On a site vehicle, a plastic hood meets an 8 mm steel bulkhead. A strip on each side must cover that joint and hold the hood's rear edge.

- The strip follows the body's outline. Half widths at heights above the floor: 252 mm at 305, 236.5 at 600, 226 at 660, 172 at 760 and 110 at 787.
- It is welded to the bulkhead's rim. The rear covers begin 1 mm behind the bulkhead.
- The hood's edge tucks under it and ends 1 mm ahead of the bulkhead up to a height of 495 mm. Above that it leans forward, to 22 mm ahead at the roof. Two M6 screws a side, at heights of 345 and 495 mm, go into nuts in the hood, 20 mm ahead of the bulkhead's front face.
- Someone may press 500 N on its free front edge over 100 mm of length, with no help from the hood.
- Rain and knocks; 240 strips a year.

The outline is a chain of straight lines, so a laser-cut strip of S235 with three bends follows it: about 7°, 18° and 38°, each with a 3 mm inside radius.

The strip is 56 mm wide. Its rear 8 mm sit on the bulkhead's rim, and 48 mm reach forward over the hood. Pressing on the free edge bends it with 500 × 48 = 24 N m. Over 100 mm of length, 3 mm sheet sees 160 MPa, under the 235 MPa yield. Sheet of 2 mm would see 360 MPa and stay bent.

The two 6.6 mm screw holes lie in the middle of the width. The strip is then the same from front and rear, and one part turned half round fits the other side of the body.

The model, in FreeCAD:

```python
"""Band, as it sits on the right side. x = 0 is the middle of its width, 20 mm ahead of the bulkhead's front face, with +x to the rear;
y = 0 is the middle of the body and z = 0 the floor."""

import math
import FreeCAD as App
import Part
from FreeCAD import Vector

PLATE = 8
HALF = 252
SILL_Z, SILL_SLOPE = 248, 4.5
BAND_X, BULKHEAD_X, BAND_T, BAND_SCREWS_Z = 722, 770, 3, (345, 495)
BODY_X = BULKHEAD_X + PLATE
DECK_Z = 785
DECK_HALF = 110
LEAN, SHOULDER = 3, [(226, 660), (172, 760)]
CREASE_Z = 600


def sin(angle):
    return math.sin(math.radians(angle))


def cos(angle):
    return math.cos(math.radians(angle))


def tan(angle):
    return math.tan(math.radians(angle))


def side_y(z):
    """Half width of the body's leaning side."""
    return HALF - (z - BAND_Z) * tan(LEAN)


BAND_Z = SILL_Z + BAND_X * tan(SILL_SLOPE)
SECTION = [(side_y(CREASE_Z), CREASE_Z), *SHOULDER]


def folded(points, width, thickness, radius):
    """Bent sheet. The points are the corners of its section, which reaches width along +x.
    The metal lies to the left of the way through them, and every bend turns left."""
    across, arm = Vector(1, 0, 0), radius + thickness
    ways = [(b - a).normalize() for a, b in zip(points, points[1:])]
    lefts = [across.cross(way) for way in ways]
    backs = [0, *(arm * math.tan(a.getAngle(b) / 2) for a, b in zip(ways, ways[1:])), 0]
    starts = [p + way * back for p, way, back in zip(points, ways, backs)]
    ends = [p - way * back for p, way, back in zip(points[1:], ways, backs[1:])]
    outer, inner = [], []
    for k, left in enumerate(lefts):
        outer.append(Part.LineSegment(starts[k], ends[k]).toShape())
        inner.append(Part.LineSegment(starts[k] + left * thickness, ends[k] + left * thickness).toShape())
        if k + 1 < len(ways):
            following = lefts[k + 1]
            hinge = ends[k] + left * arm
            middle = (left + following).normalize()
            outer.append(Part.Arc(ends[k], hinge - middle * arm, starts[k + 1]).toShape())
            inner.append(Part.Arc(ends[k] + left * thickness, hinge - middle * radius, starts[k + 1] + following * thickness).toShape())
    first = Part.LineSegment(starts[0] + lefts[0] * thickness, starts[0]).toShape()
    last = Part.LineSegment(ends[-1], ends[-1] + lefts[-1] * thickness).toShape()
    profile = Part.Wire(outer + [last] + inner[::-1] + [first])
    return Part.Face(profile).extrude(across * width)


half = (BODY_X - BAND_X) / 2
corners = [(side_y(BAND_Z + 0.2), BAND_Z + 0.2), *SECTION, (DECK_HALF + 1.5, DECK_Z + 1.3)]
band = folded([Vector(-half, y, z) for y, z in corners], 2 * half, BAND_T, BAND_T)

outward = Vector(0, cos(LEAN), sin(LEAN))
for z in BAND_SCREWS_Z:
    band = band.cut(Part.makeCylinder(3.3, BAND_T + 2, Vector(0, side_y(z), z) + outward, outward * -1))

result = band
Part.show(result)
```
